- One of four legs on which a camera drone of up to 5.2 kg stands and lands.
- Datum: the aircraft's vertical axis and the floor. The leg hangs from a horizontal 10 mm square aluminium tube that runs outward, with its centre 270 mm above the floor.
- The tube is free from 88 to 160 mm out, but for a light's thin lead on two of the four tubes. It passes behind the jaws, and a cable tie about 1 mm thick holds it to the tube 115 mm out. The tube must not be drilled there.
- The foot rests on the floor about 250 mm out.
- Battery and cage reach 87 mm from the axis, 200 to 250 mm above the floor.
- Load: 100 N upward on one foot, twice the full weight.
- It must come off in the field with hand tools.
- Outdoors, 0 to 35 °C; 1,600 a year.

Legs are what hirers break, so this one has to be cheap, light and quick to change. At 1,600 a year a mould suits it, in nylon with 30% glass.

It is a flat lattice 10 mm deep, with chords 2.2 mm and braces 1.6 mm wide. These thin sections cool alike. The side faces draft 1°, so the mould opens sideways; only the eye in the 22 mm foot ring needs a slide.

The chords close toward the foot, as the bending moment does. With 100 N on the foot, the chords above the shin see about 30 MPa along their length, and bending between the braces roughly doubles it.

Two jaws, 38 mm apart, take the tube from the side. Each is closed by a plate on two M3 bolts, so the tube stays undrilled. The bed is 0.3 mm wider than the tube and deep enough for a 1.5 mm rubber pad, squeezed by 0.3 mm, which grips it.

Between the jaws the leg's top edge lies 1.6 mm under the tube, so the tie of the light's lead, about 1 mm thick, passes. An edge 1.2 mm higher would leave only 0.4 mm and shut it out.

The part in FreeCAD (millimetres):

```python
"""Leg. Lattice leg, lying as it is moulded: x outward, y up, z across."""

import math
import FreeCAD as App
import Part
from FreeCAD import Vector

M3_CLEAR = 3.2
RUBBER_T = 1.5  # the pad in each jaw
ARM = 10
ARM_Z = 270
LEG_W, LEG_CHORD, LEG_BRACE, LEG_WEB, LEG_DRAFT = 10, 2.2, 1.6, 2, 1
LEG_TOE, LEG_KNEE, LEG_HIP = (243, 2), (132, 240), (102, 248)
LEG_BRACES = ((240, 219), (205, 205), (192, 181), (164, 164), (148, 138), (122, 122), (106, 100), (81, 81), (59, 59))  # outer and inner height
LEG_SHIN = (57, 22)  # grooved on both sides
FOOT_R, FOOT_D, FOOT_HOLE, FOOT_T = 251, 22, 11, 3
CLAMP_R, CLAMP_L, CLAMP_H = (96, 134), 8, 25
CLAMP_WALL = 4
CLAMP_BOLTS = 17
CLAMP_PLAY = 0.3
CLAMP_ROOT = 1
CLAMP_SQUEEZE = 0.3
CLAMP_FLOOR = ARM / 2 + RUBBER_T - CLAMP_SQUEEZE


def on_chord(top, z):
    """The point at height z on the leg's chord that runs from top to the toe."""
    return LEG_TOE[0] + (top[0] - LEG_TOE[0]) * (z - LEG_TOE[1]) / (top[1] - LEG_TOE[1]), z


def grown(corners, by):
    """The corners of an anticlockwise polygon whose sides have moved outward."""
    points = [Vector(*c) for c in corners]
    normals = [(b - a).cross(Vector(0, 0, 1)).normalize() for a, b in zip(points, points[1:] + points[:1])]
    return [p + (m + n) * (by / (1 + m.dot(n))) for p, m, n in zip(points, normals[-1:] + normals, normals)]


def rounded(points, radius):
    """The closed wire through the points, parallel to XY, with an arc at each corner."""
    arcs, starts, ends = [], [], []
    for before, p, after in zip(points[-1:] + points[:-1], points, points[1:] + points[:1]):
        u, v = (p - before).normalize(), (after - p).normalize()
        bend = u.cross(v).z / (1 + u.dot(v))  # tangent of half the turn
        way = 1 if bend > 0 else -1
        start, end = p - u * (radius * abs(bend)), p + v * (radius * abs(bend))
        circle = Part.Circle(start + Vector(-u.y, u.x, 0) * (way * radius), Vector(0, 0, way), radius)
        arcs.append(circle.toShape(circle.parameter(start), circle.parameter(end)))
        starts.append(start)
        ends.append(end)
    edges = []
    for arc, end, start in zip(arcs, ends, starts[1:] + starts[:1]):
        edges += [arc, Part.LineSegment(end, start).toShape()]
    return Part.Wire(edges)


def drafted(corners, grow, radius, levels):
    """A rounded polygon, grown by grow, lofted through levels of (z, further growth)."""
    wires = [rounded([p + Vector(0, 0, z) for p in grown(corners, grow + more)], radius) for z, more in levels]
    return Part.makeLoft(wires, True, True)


def jaw_room(r):
    """The arm's bed in the leg's jaw at radius r, open toward +z."""
    half, wider = (ARM + CLAMP_PLAY) / 2, 2 * CLAMP_FLOOR * math.tan(math.radians(LEG_DRAFT))
    profile = [(-half, -CLAMP_FLOOR), (half, -CLAMP_FLOOR), (half + wider, CLAMP_FLOOR), (-half - wider, CLAMP_FLOOR)]
    points = [Vector(r - CLAMP_L / 2 - 1, ARM_Z + y, z) for y, z in profile]
    bed = Part.Face(Part.makePolygon(points + points[:1])).extrude(Vector(CLAMP_L + 2, 0, 0))
    roots = [e for e in bed.Edges if e.BoundBox.XLength > 1 and e.CenterOfMass.z < -CLAMP_FLOOR + 0.01]
    return bed.makeFillet(CLAMP_ROOT, roots)


lean = math.tan(math.radians(LEG_DRAFT))
ridge = lambda half, way=-1: [(-half, way * half * lean), (0, 0), (half, way * half * lean)]
saddle = ARM_Z - ARM / 2 - 3  # the chord's edge lies 1.4 higher, which leaves 1.6 under the tube for the lead's cable tie
head = [LEG_HIP, LEG_KNEE, (CLAMP_R[1] + 2, saddle), (CLAMP_R[0] - 2, saddle)]
outline = [(LEG_TOE[0] - 0.2, LEG_TOE[1]), (LEG_TOE[0] + 0.2, LEG_TOE[1]), *head[1:], LEG_HIP]
cells = [[LEG_HIP, on_chord(LEG_HIP, LEG_BRACES[0][1]), LEG_KNEE]]
cells += [[on_chord(LEG_HIP, a[1]), on_chord(LEG_HIP, b[1]), on_chord(LEG_KNEE, b[0]), on_chord(LEG_KNEE, a[0])] for a, b in zip(LEG_BRACES, LEG_BRACES[1:])]
frame = drafted(outline, LEG_CHORD - LEG_BRACE / 2, 0.8, ridge(LEG_W / 2))
windows = [drafted(cell, -LEG_BRACE / 2, 0.8, ridge(LEG_W, 1)) for cell in cells]
shin = [*[on_chord(LEG_HIP, z) for z in LEG_SHIN], *[on_chord(LEG_KNEE, z) for z in LEG_SHIN[::-1]]]
pockets = [drafted(corners, grow, 0.5, [(side * LEG_WEB / 2, 0), (side * LEG_W, LEG_W * lean)]) for corners, grow in ((head, -LEG_BRACE / 2), (shin, -0.3)) for side in (1, -1)]
blocks = [[(r + i * CLAMP_L / 2, ARM_Z + j * CLAMP_H / 2) for i, j in ((-1, -1), (1, -1), (1, 1), (-1, 1))] for r in CLAMP_R]
back, lips = CLAMP_FLOOR + CLAMP_WALL, ARM / 2
jaws = [drafted(block, 0, 1, [(-back, -back * lean), (0, 0), (lips, -lips * lean)]) for block in blocks]
beds = [jaw_room(r) for r in CLAMP_R]

foot = Part.makeCylinder(FOOT_D / 2, FOOT_T + 2, Vector(FOOT_R, -1, 0), Vector(0, 1, 0))
foot = foot.cut(Part.makeCylinder(FOOT_HOLE / 2, FOOT_T + 2, Vector(FOOT_R, -1, 0), Vector(0, 1, 0)))
# draft on the foot's faces
sides = [(-more, z) for z, more in ridge(FOOT_D)] + [(FOOT_T + more, z) for z, more in ridge(FOOT_D)[::-1]]
points = [Vector(FOOT_R - FOOT_D, y, z) for y, z in sides]
foot = foot.common(Part.Face(Part.makePolygon(points + points[:1])).extrude(Vector(2 * FOOT_D, 0, 0)))

part = foot.fuse(frame).removeSplitter()
part = part.cut(windows + pockets)
part = part.fuse(jaws).removeSplitter()
part = part.cut(beds)
bolts = []
for r in CLAMP_R:
    for y in (ARM_Z - CLAMP_BOLTS / 2, ARM_Z + CLAMP_BOLTS / 2):
        for way in (1, -1):
            bolts.append(Part.makeCone(M3_CLEAR / 2, M3_CLEAR / 2 + CLAMP_H * lean, CLAMP_H, Vector(r, y, 0), Vector(0, 0, way)))

result = part.cut(bolts)
Part.show(result)
```
